Design a weight for the dummy hand on a humanoid robot's wrist. Three of them sit in each hand, six in the year's one robot, and each should weigh 60 to 80 g. Round neighbours, 48 or 56 mm across, press on its faces; from each, a centring spigot 15.96 mm across and 2 mm high enters the part. Only the outermost weight has a flat plate, 48 mm wide and without a spigot, on its outer face. Four M4 screws on a 36 mm circle, at 45° to the hand's width, pass through and clamp the stack. The whole must stay within 70 mm in width and height and be no more than 10 mm thick. It works indoors and sees little load besides the clamping.

At 8 mm thick, a plate 60 mm wide and 61 mm high in 6061-T6 weighs about 70 g after its holes are cut. That meets the target with one simple shape for all six.

A 16 mm bore goes straight through. Where spigots enter from both faces, each takes 2 mm, so 4 mm remain between their ends and they can't touch. The bore has a 0.5 mm lead-in on one face. Four 4.5 mm holes let the screws pass; the spigots do the centring.

The outline has a flat lower edge with 3 mm corners and an arched upper edge of 62 mm radius. It is milled from a block in the vise and tumbled to take off the sharp edges. The broad faces stay flat, because the whole stack is clamped through them.

CAD program (build123d, mm):

```python
"""Tool plate."""

import math
from build123d import *

X, Y, Z = Vector(1, 0, 0), Vector(0, 1, 0), Vector(0, 0, 1)
CLEARANCE = {2: 2.4, 2.5: 2.9, 3: 3.4, 4: 4.5, 5: 5.5}  # ISO 273 medium
LEAD_IN = 0.5
PILOT_D = 16
TOOL_W = 60
TOOL_TOP = -33
TOOL_BOTTOM = 28
TOOL_ARCH = 62
TOOL_PLATE_T = 8
TOOL_PCD = 36


def polar(radius, angle):
    return radius * math.cos(math.radians(angle)), radius * math.sin(math.radians(angle))


def circle_of(pcd, count, start=0, z=0):
    return [(*polar(pcd / 2, start + 360 * k / count), z) for k in range(count)]


def outline(*discs):
    """The face inside a band laid anticlockwise round discs (u, v, r); a negative r is a hollow, 0 a corner."""
    runs = []
    for (u0, v0, r0), (u1, v1, r1) in zip(discs, discs[1:] + discs[:1]):
        heading = math.atan2(v1 - v0, u1 - u0) + math.asin((r0 - r1) / math.hypot(u1 - u0, v1 - v0))
        out = Vector(math.sin(heading), -math.cos(heading))
        runs.append((Vector(u0, v0) + out * r0, Vector(u1, v1) + out * r1, Vector(math.cos(heading), math.sin(heading))))
    edges = []
    for (start, end, heading), (after, _, _) in zip(runs, runs[1:] + runs[:1]):
        edges.append(Edge.make_line(start, end))
        if (after - end).length > 1e-6:
            edges.append(Edge.make_tangent_arc(end, heading, after))
    return Face(Wire(edges))


def rounded_polygon(*corners):
    """The face inside anticlockwise corners (u, v, r), each rounded to its r."""
    discs = []
    for before, here, after in zip(corners[-1:] + corners[:-1], corners, corners[1:] + corners[:1]):
        tip = Vector(*here[:2])
        a, b = (Vector(*before[:2]) - tip).normalized(), (Vector(*after[:2]) - tip).normalized()
        centre = tip + (a + b).normalized() * (here[2] / math.sin(math.radians(a.get_angle(b)) / 2))
        discs.append((centre.X, centre.Y, math.copysign(here[2], b.cross(a).Z)))
    return outline(*discs)


def rectangle(u0, u1, v0, v1, r=0):
    (u0, u1), (v0, v1) = sorted((u0, u1)), sorted((v0, v1))
    return rounded_polygon((u0, v0, r), (u1, v0, r), (u1, v1, r), (u0, v1, r))


def disc(u, v, d):
    return Face(Wire.make_circle(d / 2, Plane((u, v, 0))))


def pad(sketch, axis, start, end, at=Location(), mode=Mode.ADD):
    """Extrudes a sketch along "x" (drawn in y, z), "y" (drawn in x, z) or "z" (drawn in x, y), from start to end."""
    plane, way = {"x": (Plane.YZ.offset(start), X), "y": (Plane.XZ.offset(-start), Y), "z": (Plane.XY.offset(start), Z)}[axis]
    way = (at * Pos(way)).position - at.position
    extrude((at * plane.location) * sketch, amount=end - start, dir=way, mode=mode)


def holes(places, d, depth, lead=0):
    """Holes from each place down its z, with a lead-in chamfer if given."""
    with Locations(*places):
        Cylinder(d / 2, depth, align=(Align.CENTER, Align.CENTER, Align.MAX), mode=Mode.SUBTRACT)
        if lead:
            Cone(d / 2, d / 2 + lead, lead, align=(Align.CENTER, Align.CENTER, Align.MAX), mode=Mode.SUBTRACT)


def tool_holes(thickness):
    holes([Pos(*p) for p in circle_of(TOOL_PCD, 4, 45)], CLEARANCE[4], thickness)


arch = disc(0, TOOL_TOP + TOOL_ARCH, 2 * TOOL_ARCH)
with BuildPart() as plate:
    pad(rectangle(-TOOL_W / 2, TOOL_W / 2, TOOL_TOP - 1, TOOL_BOTTOM, 3) & arch, "z", -TOOL_PLATE_T, 0)
    holes([Location()], PILOT_D, TOOL_PLATE_T, LEAD_IN)
    tool_holes(TOOL_PLATE_T)

result = plate.part
```
